- Closes the base of a small desktop camera, takes its tripod load and holds two magnets that must grip steel below. Heights are from the desk, positions from the centre, in mm.
- Base shell above: outline 47 × 44, corners R12.3, sides bulging at R115; rim at 4.7, wall 1.2. Four M1.6 tapped posts end at 5.9, at (±16.1, ±14.4).
- Rubber foot below: 1.0 thick, outline 2.8 inside the shell's.
- Brass 1/4-20 insert on the centre: mouth at 0.3, body Ø8.6, flange Ø10 from 4.7 to 5.3.
- Magnets Ø10 × 3 at x = ±13, tops at 5.3, under a steel plate.
- An upright microphone board, lower edge at 6.0, y from −18.7 to −17.9, must not drop.
- A push on the camera pulls the insert down with 129 N.
- 200,000 a year; assemblers shouldn't have to orient it.

The magnets must pull through this part, so it can't be steel. I mould it in PBT-GF30 round the insert, which is stiff enough for the tripod load. The floor is 1.3 mm thick, to keep the magnets near the steel.

The insert's flange rests on top of a 12 mm boss: 129 N over 20 mm² is 6 MPa. Ribs 1.2 mm wide run from the boss to the four screw posts, so the pull reaches the shell with little bending of the floor. The screw heads sit in wells from below, with 1.3 mm of plastic under them, and the foot hides them.

A lip 1.0 mm high enters the shell with 0.1 mm of clearance and centres the cover. Low collars locate the magnets. Two small rests stop 0.2 mm under the microphone board. I repeat them at the opposite end, so the cover fits either way round.

With a smooth, round body, only friction would keep the insert from turning with a tight or jammed tripod screw. So I ask the insert's designer for a straight knurl, 30 grooves 0.3 mm deep and 0.6 mm wide, cut into the Ø8.6 from height 1.5 to 4.0; the cover is drawn with the plastic that fills them. At 1 N·m on the screw that plastic carries 233 N over 45 mm², or 5 MPa, and 0.8 mm of brass is left outside the thread.

Below the floor the boss widens upward, from Ø11.8 at its mouth to Ø12 at height 2.3, so the lower mould half draws off it. With the opposite taper it would be 0.07 mm narrower at the floor's underside than at its mouth, and would catch.

CAD program (FreeCAD, mm):

```python
"""Bottom cover."""

import math
import FreeCAD as App
import Part
from FreeCAD import Vector


class Cushion:
    """A rounded square whose sides bulge."""

    def __init__(self, width, height, corner_r, side_r):
        self.width = width
        self.height = height
        self.corner_r = corner_r
        self.side_r = side_r


DRAFT = 1.0
CLEAR_M16 = 1.8
BASE = Cushion(47, 44, 12.3, 115)
SEAM_Z = 4.7
COVER_SCREW, POST_Z = (16.1, 14.4), 5.9
COVER_FLANK = [(0.6, 2.4), (1.1, 1.5), (1.9, 0.8), (2.8, 0.4), (3.7, 0.12), (SEAM_Z, 0)]
FOOT_INSET, FOOT_T = 2.8, 1.0
FLOOR_Z, LIP_H, LIP_INSET = 2.3, 1.0, (1.3, 2.3)
POST_D, SCREW_SEAT_Z, SCREW_WELL_D = 5.4, 4.6, 3.3
INSERT_D, INSERT_FLANGE, INSERT_Z, INSERT_BOSS_D = 8.6, (10, 0.6), 0.3, 12
KNURL_Z, KNURL_DEPTH, KNURL_GROOVES = (1.5, 4.0), 0.3, 30
MAGNET_D, MAGNET_H, MAGNET_X = 10, 3, 13
RIB_W, MIC_REST_X = 1.2, 6
MIC_BOARD_Y = -18.7
MIC_BOARD, MIC_BOARD_Z = (26.6, 6.4), 9.2
FLUX_Z = FLOOR_Z + MAGNET_H
INSERT_FLANGE_Z = FLUX_Z - INSERT_FLANGE[1]
MIC_BOARD_TOP = MIC_BOARD_Z + MIC_BOARD[1] / 2
COVER_SCREWS = [(i * COVER_SCREW[0], j * COVER_SCREW[1]) for i in (-1, 1) for j in (-1, 1)]
UP = Vector(0, 0, 1)


def polar(r, angle):
    return r * math.cos(math.radians(angle)), r * math.sin(math.radians(angle))


def cushion_points(shape, inset=0):
    """The first quadrant: middle of the side, start, middle and end of the corner, middle of the top."""
    side, top = Vector(shape.width / 2 - shape.side_r, 0, 0), Vector(0, shape.height / 2 - shape.side_r, 0)
    across = top - side
    reach = math.sqrt((shape.side_r - shape.corner_r) ** 2 - across.Length ** 2 / 4)
    centre = (side + top) * 0.5 + Vector(-across.y, across.x, 0).normalize() * reach
    first, last = (centre - side).normalize(), (centre - top).normalize()
    corner = [centre + way * ((shape.corner_r - inset) / way.Length) for way in (first, first + last, last)]
    return [(shape.width / 2 - inset, 0), *[(p.x, p.y) for p in corner], (0, shape.height / 2 - inset)]


def eight_arcs(quadrant, z):
    side, start, middle, end, top = quadrant
    half = [((start[0], -start[1]), side, start), (start, middle, end), (end, top, (-end[0], end[1])), [(-x, y) for x, y in (end, middle, start)]]
    return Part.Wire([Part.Arc(*[Vector(s * x, s * y, z) for x, y in arc]).toShape() for s in (1, -1) for arc in half])


def cushion(shape, inset=0, z=0):
    return eight_arcs(cushion_points(shape, inset), z)


def boss(at, heading, tie, z, width):
    """The end outline of a screw boss, drawn out by tie toward the wall that carries it."""
    along = Vector(*polar(1, heading), 0)
    across = Vector(-along.y, along.x, 0)
    near = Vector(at[0], at[1], z)
    far = near + along * tie
    r = width / 2
    return Part.Wire([
        Part.LineSegment(near - across * r, far - across * r).toShape(),
        Part.Arc(far - across * r, far + along * r, far + across * r).toShape(),
        Part.LineSegment(far + across * r, near + across * r).toShape(),
        Part.Arc(near + across * r, near - along * r, near - across * r).toShape(),
    ])


def rib(length, width, height):
    """A drafted bar on the floor, centred on the z axis."""
    outlines = []
    for z, inset in ((FLOOR_Z, 0), (FLOOR_Z + height, height * math.tan(math.radians(DRAFT)))):
        x, y = length / 2 - inset, width / 2 - inset
        outlines.append(Part.makePolygon([Vector(-x, -y, z), Vector(x, -y, z), Vector(x, y, z), Vector(-x, y, z), Vector(-x, -y, z)]))
    return Part.makeLoft(outlines, True, True)


def insert_blank():
    """The insert's body, from the mouth to the flange."""
    body = Part.makeCylinder(INSERT_D / 2, INSERT_FLANGE_Z - INSERT_Z, Vector(0, 0, INSERT_Z))
    # The straight knurl, which the plastic fills, so that the insert can't turn with the tripod screw
    r, z = INSERT_D / 2, KNURL_Z[0]
    tip = Vector(r - KNURL_DEPTH, 0, z)
    outline = Part.makePolygon([tip, Vector(r + 0.05, -KNURL_DEPTH - 0.05, z), Vector(r + 0.05, KNURL_DEPTH + 0.05, z), tip])
    groove = Part.Face(outline).extrude(UP * (KNURL_Z[1] - KNURL_Z[0]))
    return body.cut([groove.rotated(Vector(), UP, i * 360 / KNURL_GROOVES) for i in range(KNURL_GROOVES)])


bottom_z, lip_z = COVER_FLANK[0][0], SEAM_Z + LIP_H
shell = Part.makeLoft([cushion(BASE, inset, z) for z, inset in COVER_FLANK], True, False, False, 8)
lip = Part.makeLoft([cushion(BASE, LIP_INSET[0], SEAM_Z), cushion(BASE, LIP_INSET[0] + 0.1, lip_z)], True, True)
cavity = Part.makeLoft([cushion(BASE, LIP_INSET[1] + 0.8, FLOOR_Z), cushion(BASE, LIP_INSET[1] + 0.1, FLOOR_Z + 0.8), cushion(BASE, LIP_INSET[1], lip_z)], True, True)
foot = Part.Face(cushion(BASE, FOOT_INSET - 0.1, bottom_z)).extrude(UP * (FOOT_T - bottom_z))
cover = shell.fuse(lip).removeSplitter().cut(cavity).cut(foot)

# Tripod boss with its ribs, magnet pockets, screw posts and the microphone board's rests, at both ends so that the cover fits either way round
added = [
    Part.makeCone(INSERT_BOSS_D / 2 - 0.1, INSERT_BOSS_D / 2, FLOOR_Z - INSERT_Z, Vector(0, 0, INSERT_Z)),  # narrowest at its mouth, for the lower mould half
    Part.makeCone(INSERT_BOSS_D / 2 - 0.1, INSERT_BOSS_D / 2 - 0.2, INSERT_FLANGE_Z - FLOOR_Z, Vector(0, 0, FLOOR_Z)),
]
for x, y in [*COVER_SCREWS[2:], (0, BASE.height / 2 - LIP_INSET[1])]:
    bar = rib(2 * math.hypot(x, y) + 1, RIB_W, INSERT_FLANGE_Z - 0.2 - FLOOR_Z)
    added.append(bar.rotated(Vector(), UP, math.degrees(math.atan2(y, x))))
rest = rib(RIB_W, 2.6, MIC_BOARD_TOP - MIC_BOARD[1] - 0.2 - FLOOR_Z)
added += [rest.translated(Vector(i * MIC_REST_X, j * (MIC_BOARD_Y - 0.3), 0)) for i in (-1, 1) for j in (-1, 1)]
removed = [insert_blank()]
for s in (-1, 1):
    at = Vector(s * MAGNET_X, 0, FLOOR_Z)
    added.append(Part.makeCone(MAGNET_D / 2 + 1.1, MAGNET_D / 2 + 1.0, MAGNET_H / 2, at))
    removed.append(Part.makeCylinder(MAGNET_D / 2 + 0.05, MAGNET_H, at))
post_top_d = POST_D - 2 * (POST_Z - FLOOR_Z) * math.tan(math.radians(DRAFT))
for at in COVER_SCREWS:
    heading = math.degrees(math.atan2(at[1], at[0]))
    added.append(Part.makeLoft([boss(at, heading, 0.7, FLOOR_Z, POST_D), boss(at, heading, 0.7, POST_Z, post_top_d)], True, True))
    removed.append(Part.makeCone(SCREW_WELL_D / 2 + 0.1, SCREW_WELL_D / 2, SCREW_SEAT_Z, Vector(*at, 0)))
    removed.append(Part.makeCylinder(CLEAR_M16 / 2, POST_Z, Vector(*at, 0)))

cover = cover.multiFuse(added).removeSplitter()
for tool in removed:
    cover = cover.cut(tool)

result = cover.removeSplitter()
Part.show(result)
```
